- Supports the inner end of a plate that carries a motor controller along a drone's arm. The outer end is held elsewhere.
- Datum: the arm's centre line at the middle of this support; z up.
- Arm: 50 mm round carbon tube with an 18 mm hole in its top at the datum, for the controller's leads.
- Plate: flat underside at z 29, M3 screws at y ±17, and an 18 mm lead hole above the tube's.
- Carries about 0.3 kg, 6 N at 2 g, with steady rotor vibration.
- No more holes may be made in the tube, and its position along the arm is set at assembly.
- Spray mist and washing.
- Make 1,600 a year.

With no new holes allowed in the tube, the support has to grip it. It is a slit ring, 34 mm long, sawn from an extruded profile. The profile has 0.5 mm of stock in the bore, which is then machined to 50.1 mm, because an even fit matters more than force on a thin carbon tube. The load is only 6 N, so a wall of about 3 mm and two M3 screws through the lower lugs are enough. Two screws 18 mm apart close the slit evenly.

On top, a flat pad 44 mm wide reaches z 29 and keeps the plate level. At y 17 the bore's surface has fallen to z 18.4, so there is 10.6 mm of metal. A blind M3 thread 6 mm deep fits there without breaking into the bore.

The 18 mm hole goes straight through the pad's middle, in line with those in plate and tube, so the leads pass without a bend.

CAD program (CadQuery, mm):

```python
"""Controller band. The origin is on the arm's centre line at the rotor's axis, 118 mm outboard of the datum; x points to the arm's tip."""

import cadquery as cq

PITCH = {3: 0.5, 4: 0.7, 5: 0.8, 6: 1.0, 8: 1.25}
CLEAR = {3: 3.4, 4: 4.5, 5: 5.5, 6: 6.6}

TUBE_D = 50
SEAT_D = TUBE_D + 0.1
MOUNT_TOP = 29
EAR_W = 16
SLIT = 2
LEAD_HOLE = 18
BAND_X, BAND_L, BAND_D, BAND_PAD, BAND_HOLE_Y = -118, 34, 56, 22, 17
BAND_LUG = -33.5
BAND_PINCH_Z = -30
BAND_PINCH_PITCH = 18


def band_plane():
    return cq.Workplane("YZ", origin=(BAND_X - BAND_L / 2, 0, 0))


def rounded_bar(width, z):
    return band_plane().center(0, z).rect(width, 16).extrude(BAND_L).edges("|X").fillet(1)


def top_holes(points, d, depth):
    return cq.Workplane("XY", origin=(BAND_X, 0, MOUNT_TOP)).pushPoints(points).circle(d / 2).extrude(-depth)


def pinch_holes(y, d):
    return (
        cq.Workplane("XZ", origin=(BAND_X, y, BAND_PINCH_Z))
        .pushPoints([(BAND_PINCH_PITCH / 2, 0), (-BAND_PINCH_PITCH / 2, 0)])
        .circle(d / 2)
        .extrude((EAR_W - SLIT) / 2)
    )


band = (
    band_plane()
    .circle(BAND_D / 2)
    .extrude(BAND_L)
    .union(rounded_bar(2 * BAND_PAD, MOUNT_TOP - 8))
    .union(rounded_bar(EAR_W, BAND_LUG + 8))
    .cut(band_plane().circle(SEAT_D / 2).extrude(BAND_L))
)

slit = cq.Workplane("XY", origin=(BAND_X, 0, BAND_LUG)).rect(2 * BAND_L, SLIT).extrude(-BAND_LUG)
screws = [(0, BAND_HOLE_Y), (0, -BAND_HOLE_Y)]

result = (
    band.cut(slit)
    .cut(top_holes([(0, 0)], LEAD_HOLE, 7))
    .cut(top_holes(screws, 3, 6))
    .cut(top_holes(screws, 3 - PITCH[3], 6 + 3.5 * PITCH[3]))
    .cut(pinch_holes(-SLIT / 2, CLEAR[3]))
    .cut(pinch_holes(EAR_W / 2, 3))
)
```
